In a robot's wrist, the inner ring of the output bearing has to be held on the tool flange. The reducer's output boss is bolted to the same place.

- Datum: the flange's inner end face, z = 0, 30 mm in diameter, with a 10 mm spigot in its middle.
- The bearing's inner ring surrounds that face, from 30 to 38 mm in diameter, and stands 0.03 mm proud of it. The outer ring starts at 38 mm and does not turn with it.
- The reducer's boss, 27 mm across, presses from the other side at z = 2.
- Six M5 screws on a 19 mm circle pass from the boss into the flange.
- The joint transmits up to 44 N m.
- Greased, closed space.
- Quantity: 1,500 a year.

What is wanted is a washer that reaches past the flange's end and pulls the bearing ring home. The 2 mm between boss and flange sets its thickness, and cold-rolled C45 strip comes flat and even at that size. It is laser-cut and then tumbled, since a burr under the bearing ring would tilt it.

The outside is 37 mm. That covers 3.5 mm of the inner ring all round and stays 0.5 mm short of the standing outer ring. As the ring stands 0.03 mm proud, the screws bend the rim by that much, and the disc keeps a spring load on the bearing.

The middle hole is 10.4 mm and the six screw holes 5.5 mm, all with play. The spigot centres the reducer's boss, so the disc need not centre anything. The torque passes by friction on its two faces.

The model, in FreeCAD:

```python
"""Clamp disc."""

import math
import FreeCAD as App
import Part
from FreeCAD import Vector


def ring(circle, count, first=0, centre=(0, 0)):
    return at_angles(circle, [first + k * 360 / count for k in range(count)], centre)


def at_angles(circle, angles, centre=(0, 0)):
    return [(centre[0] + circle / 2 * math.cos(math.radians(a)), centre[1] + circle / 2 * math.sin(math.radians(a))) for a in angles]


CLEAR = {3: 3.4, 4: 4.5, 5: 5.5, 6: 6.6, 8: 9, 10: 11, 12: 13.5, 14: 15.5}  # ISO 273, medium
CENTRE = [(0, 0)]

REDUCER_6 = {  # cup type, size 17
    "boss": (10, 27.2, 3),  # bore, diameter, thickness
    "boss_screws": (5, 19, 6),  # thread, circle, count
}
CLAMP_DISC = (37, 2)

CLAMP_DISC_HOLES = [(CENTRE, REDUCER_6["boss"][0] + 0.4), (ring(*REDUCER_6["boss_screws"][1:]), CLEAR[5])]
thick = CLAMP_DISC[1]
holes = CLAMP_DISC_HOLES

sheet = Part.makeCylinder(CLAMP_DISC[0] / 2, thick)
for points, d in holes:
    for x, y in points:
        sheet = sheet.cut(Part.makeCylinder(d / 2, thick + 2, Vector(x, y, -1)))

result = sheet
Part.show(result)
```
